On one leg of a table-top model, a small element has to offer a free building-pin hole one level above the leg. It sits on two upright pins 16 mm apart, each 4.8 mm across with friction ribs to 4.95 mm, a 5.5 mm snap lip, a 6 mm collar standing 1 mm proud of the leg and 7.9 mm of length above the collar's middle; the free hole lies midway between them and takes the same pin from above. Pins go in with up to 50 N by hand, indoors, and 3,000 elements are needed a year.

Three holes at 8 mm pitch answer the request directly. ABS is tough enough for repeated snapping, and a simple two-plate mould parted at mid-height forms everything.

The beam is 23.4 mm long, 7.4 mm wide and 7.8 mm thick, so a pin's lip comes out in the counterbore at the far face. Each bore is 4.9 mm, at least 0.05 mm under the pin's ribs so that they grip, with a 6.2 x 0.8 mm counterbore at both ends that swallows half a collar or frees a lip. A 0.2 mm chamfer leads the pin in and gives the lip room to click.

A solid block between the holes would sink as it cools. Pockets 3 mm deep from both faces leave a 1.8 mm web and walls of about 1.1 mm, but only 0.45 mm between a pocket and a counterbore. That rim is just 0.8 mm high, so it still fills. The beam is the same from both sides, so it cannot be fitted wrongly.

CAD program (build123d, mm):

```python
"""Short beam, along x with z up. The origin lies in the first hole at mid-height, 4 mm above the middle of the collars that the beam sits on.

The program can also make bends and holes for axles; this beam has none.
"""

import math
from itertools import pairwise
from build123d import *

PITCH = 8
BEAM_W, BEAM_H = 7.4, 7.8
BORE, CBORE, CBORE_H = 4.9, 6.2, 0.8
LIP_ROOM = 0.2  # behind a pin's lip that has clicked in; a chamfer at both ends of the hole gives it and leads the pin in
RUNNING_BORE = 5.05  # where an axle turns or slides
POCKET_W, POCKET_GAP, POCKET_H, POCKET_DRAFT = 5.2, 0.9, 3, 1  # waisted coring between two holes
CROSS_D, CROSS_RIB = 4.76, 1.8  # cross hole, 0.04 tight on the axle, as the system's precision moulds hold it
LEAD_IN = 0.3
DRAFT = 0.6


def polar(r, angle, about=(0, 0)):
    return about[0] + r * math.cos(math.radians(angle)), about[1] + r * math.sin(math.radians(angle))


def heading(a, b):
    return math.degrees(math.atan2(b[1] - a[1], b[0] - a[0]))


def polygon(points, plane=Plane.XY):
    with BuildSketch(plane) as sketch:
        with BuildLine():
            Polyline(*points, close=True)
        face = make_face(mode=Mode.PRIVATE).face()
        add(face if face.normal_at().Z > 0 else -face)
    return sketch.sketch


def cross(plane, d=CROSS_D, rib=CROSS_RIB):
    """Section of a cross axle, or of its hole."""
    with BuildSketch(plane) as sketch:
        Rectangle(d + 1, rib)
        Rectangle(rib, d + 1)
        Circle(d / 2, mode=Mode.INTERSECT)
    return sketch.sketch


def pin_bores(points, middle=0, d=BORE):
    """Feature: standard pin holes along z, counterbored and chamfered at both ends."""
    seat, lean = BEAM_H / 2 - CBORE_H, math.tan(math.radians(DRAFT))
    half = [(0, BEAM_H / 2), (CBORE / 2, BEAM_H / 2), (CBORE / 2 - CBORE_H * lean, seat), (d / 2 + LIP_ROOM, seat), (d / 2, seat - LIP_ROOM)]
    with BuildPart(mode=Mode.PRIVATE) as bore:
        revolve(polygon([*half, (d / 2 - seat * lean, 0), *((r, -z) for r, z in half[::-1])], Plane.XZ), Axis.Z)
    with Locations(*[(*at, middle) for at in points]):
        add(bore.part, mode=Mode.SUBTRACT)


def waists(points, z):
    """Feature: the waisted pockets between the holes of a beam, down from its face z."""
    with BuildSketch(Plane.XY.offset(z)) as sketch:
        for a, b in pairwise(points):
            with Locations(Location(polar(PITCH / 2, heading(a, b), a), heading(a, b))):
                Rectangle(PITCH / 3, POCKET_W)
        with Locations(*points):
            Circle((PITCH - POCKET_GAP) / 2, mode=Mode.SUBTRACT)
    extrude(sketch.sketch, amount=-POCKET_H, taper=POCKET_DRAFT, mode=Mode.SUBTRACT)


def cross_lead_in(mouth):
    """Feature: the chamfer of a cross hole that opens along the z of that plane."""
    loft([cross(mouth, CROSS_D + 2 * LEAD_IN, CROSS_RIB + 2 * LEAD_IN), cross(mouth.offset(-2 * LEAD_IN), CROSS_D - 2 * LEAD_IN, CROSS_RIB - 2 * LEAD_IN)],
         ruled=True, mode=Mode.SUBTRACT)


def cross_hole(at=(0, 0)):
    """Feature: a cross hole along z, tightest where the mould's two pins meet."""
    for way in (1, -1):
        middle = Plane(origin=at, x_dir=(1, 0, 0), z_dir=(0, 0, way))
        extrude(cross(middle), amount=BEAM_H / 2, taper=-DRAFT, mode=Mode.SUBTRACT)
        cross_lead_in(middle.offset(BEAM_H / 2))


def line_of(count, start=(0, 0), angle=0):
    return [polar(PITCH * k, angle, start) for k in range(count)]


holes = line_of(3)
knees = ()
crosses = ()
pivots = ()

corners = [holes[k] for k in (0, *knees, -1)]
with BuildPart() as part:
    with BuildSketch():
        for a, b in pairwise(corners):
            with Locations(Location(polar(math.dist(a, b) / 2, heading(a, b), a), heading(a, b))):
                SlotCenterToCenter(math.dist(a, b), BEAM_W)
    extrude(amount=BEAM_H / 2, taper=DRAFT)
    waists(holes, BEAM_H / 2)
    mirror(about=Plane.XY)
    pin_bores([p for k, p in enumerate(holes) if k not in (*crosses, *pivots)])
    for k in pivots:
        pin_bores([holes[k]], d=RUNNING_BORE)
    for k in crosses:
        cross_hole(holes[k])

result = part.part
```
